Payloads of up to 10 kg hang under a drone on two carbon tubes, 12 mm in diameter, and this part carries one end of both. The tubes run fore and aft at 77.5 mm to each side of the middle, 67 mm below the flat belly. Inside the belly a frame offers three M4 threads on a line across it, at -36, 0 and 36 mm. Each tube has a 3.4 mm hole in its outer wall, level with its middle and halfway through this part's thickness.

A payload may sit right at one end, and a landing doubles its weight, so one tube can press down with 98 N. Braking can also push a tube along its length with 25 N. The part works outdoors, must not let the tubes turn or slide, and is needed 400 times a year.

A bar across the belly with two splayed legs reaches both tubes in one piece, so their 155 mm spacing comes from one milling set-up. The bar is 124 x 8 mm and the whole part is 12 mm thick.

Each leg is 12 mm wide, measured level, and ends in an eye of 20 mm with a 12.2 mm bore. That leaves 0.1 mm all round for epoxy, and an M3 thread from the outer side takes a screw that places the tube while the glue cures.

The tube hangs 21.5 mm outside the leg's top, so 98 N bend the leg by 2.1 N m, about 9 MPa. The 25 N push gives 1.7 N m the weak way, about 12 MPa. Both are low for 6061, so pockets 3 mm deep from both faces lighten the legs down to a 6 mm web. The bar is bent most, as its outer screws sit 41.5 mm inside the tubes: 98 N make 4.1 N m there, about 51 MPa across the 4.5 mm screw hole. That is about a fifth of what 6061-T6 yields at, so the bar stays 8 mm high and has no pockets.

The model, in build123d:

```python
"""Rack bracket. Its origin lies on the belly, in the middle of the bar's top; x runs across the drone, y up and z along the tubes."""

import math
from functools import cache
from build123d import *

CLEAR = {3: 3.4, 4: 4.5}
GLUE_GAP = 0.1
RAIL_D = 12
RAIL_Y = 77.5
RAIL_DROP = 67
RACK_T = 12
RACK_BAR = 8
RACK_HALF = 62
RACK_LEG = 12
RACK_EYE = 10
RACK_SCREWS = (-36, 0, 36)
RAIL_SEAT = RAIL_D + 2 * GLUE_GAP  # the rails are bonded in their eyes with epoxy
DOWN = (Align.CENTER, Align.CENTER, Align.MAX)


def polar(radius, degrees):
    return radius * math.cos(math.radians(degrees)), radius * math.sin(math.radians(degrees))


def ring_of(radius, count, first=0):
    return [polar(radius, first + 360 * k / count) for k in range(count)]


def corners(sketch, inside):
    """The sharp inside (or outside) corners of a sketch."""
    face, found = sketch.faces()[0], []
    for vertex in face.vertices():
        share = sum(face.is_inside(Vector(vertex) + Vector(*p)) for p in ring_of(0.05, 24, 1))
        if share > 13 if inside else share < 11:
            found.append(vertex)
    return found


def bore(diameter, depth):
    """A flat-bottomed hole, down from each current location."""
    Cylinder(diameter / 2, depth, align=DOWN, mode=Mode.SUBTRACT)


def lead_in(diameter, size=0.4):
    Cone(diameter / 2, diameter / 2 + size, size, align=DOWN, mode=Mode.SUBTRACT)


def holes(points, diameter):
    with Locations(*points):
        Circle(diameter / 2, mode=Mode.SUBTRACT)


def at(x=0, y=0, z=0, up=(0, 0, 1), along=None):
    """A place whose own z points along up."""
    return Plane((x, y, z), x_dir=along, z_dir=up).location


NORTH = (0, 1, 0)


@cache
def make_rack_bracket():
    knee, eye = Vector(RACK_HALF - RACK_LEG / 2, 0), Vector(RAIL_Y, -RAIL_DROP)
    with BuildPart() as bracket:
        with BuildSketch() as outline:
            Rectangle(2 * RACK_HALF, RACK_BAR, align=(Align.CENTER, Align.MAX))
            for side in (-1, 1):
                leg = [(p.X + shift * RACK_LEG / 2, p.Y) for p, shift in ((knee, 1), (knee, -1), (eye, -1), (eye, 1))]
                Polygon(*[(side * x, y) for x, y in leg][::side], align=None)
                with Locations((side * eye.X, eye.Y)):
                    Circle(RACK_EYE)
            fillet(corners(outline, True), 3.5)
            fillet(outline.vertices().group_by(Axis.Y)[-1], 5)
            holes([(-eye.X, eye.Y), (eye.X, eye.Y)], RAIL_SEAT)
        extrude(amount=RACK_T / 2, both=True)
        top, foot = knee + (eye - knee) * 0.18, knee + (eye - knee) * 0.76
        for face in (Plane.XY.offset(RACK_T / 2), Plane.XY.offset(3 - RACK_T / 2)):
            with BuildSketch(face):
                for side in (-1, 1):
                    SlotCenterPoint((side * (top.X + foot.X) / 2, (top.Y + foot.Y) / 2), (side * top.X, top.Y), 6.6)
            extrude(amount=-3, mode=Mode.SUBTRACT)
        with Locations(*[at(x, 0, 0, NORTH) for x in RACK_SCREWS]):
            bore(CLEAR[4], RACK_BAR)
        with Locations(*[at(side * (eye.X + RACK_EYE), eye.Y, 0, (side, 0, 0)) for side in (-1, 1)]):
            bore(3, RACK_EYE)
        with Locations(*[at(x, eye.Y, side * RACK_T / 2, (0, 0, side)) for x in (-eye.X, eye.X) for side in (-1, 1)]):
            lead_in(RAIL_SEAT)
    return bracket.part


result = make_rack_bracket()
```
